A hold-to-run button inside a screw feeder runs the machine while its lid is open. This part keeps it from being pressed by an arm or a carton, yet lets a fingertip in.

- Datum: top face of the level sheet tab that carries the button, on the button's axis.
- Button: 7 mm thread up to 4 mm above the datum. Its 6 mm plunger ends at 10 mm and travels 1.5 mm.
- Button nut: 10 mm across flats, 2 mm high, tightened from above with a socket.
- A forearm or wrist, taken as 50 mm round, must stay at least 4 mm from the plunger.
- The tab's flat ends 11.5 mm behind the axis, where its bend begins. A sheet edge stands 12 mm to the left.
- The shut lid lies 21.5 mm above the datum.
- Dry, indoors, touched by hand.
- 400 a year, with no mould available.

A cup round the button does it: the fingertip goes in and anything broad rests on the rim.

The rim is 17 mm high, 7 mm above the plunger and 4.5 mm under the shut lid. The bore is 18 mm, opened to 19 mm by the rim's chamfer. Even a 50 mm ball sinks only 25 - √(25² - 9.5²) = 1.9 mm into it and stops 5 mm short of the plunger. The same bore leaves room for a thin socket round the nut.

The button's own nut clamps the cup through its floor, so it needs no screws. The floor is 1.5 mm thick: with the 2 mm nut that makes 3.5 mm of the 4 mm of thread. Its hole is 7.2 mm.

Outside it is 22 mm across, so it ends 0.5 mm before the tab's bend and clears the sheet edge by 1 mm.

It is turned from black acetal rod. That suits 400 a year without a mould, needs no coat, and leaves a smooth rim once chamfered.

The part in build123d (millimetres):

```python
"""Button collar. A cup under the set-up button's nut: a fingertip reaches the button, an arm or a carton rests on the rim."""

from build123d import *

BUTTON_HOLE = 7.2
COLLAR_D, COLLAR_BORE, COLLAR_H, COLLAR_FLOOR = 22, 18, 17, 1.5  # the button lies 7 below its rim


def turn(*profile, mode=Mode.ADD):
    """Revolves a profile of (radius, z) about z."""
    with BuildSketch(Plane.XZ) as section:
        Polygon(*profile, align=None)
    revolve(section.sketch, Axis.Z, mode=mode)


hole, bore, r = BUTTON_HOLE / 2, COLLAR_BORE / 2, COLLAR_D / 2
with BuildPart() as collar:
    turn((hole, 0), (r, 0), (r, COLLAR_H), (bore, COLLAR_H), (bore, COLLAR_FLOOR), (hole, COLLAR_FLOOR))
    chamfer(collar.edges().filter_by(GeomType.CIRCLE).group_by(Axis.Z)[-1], 0.5)

result = collar.part
```
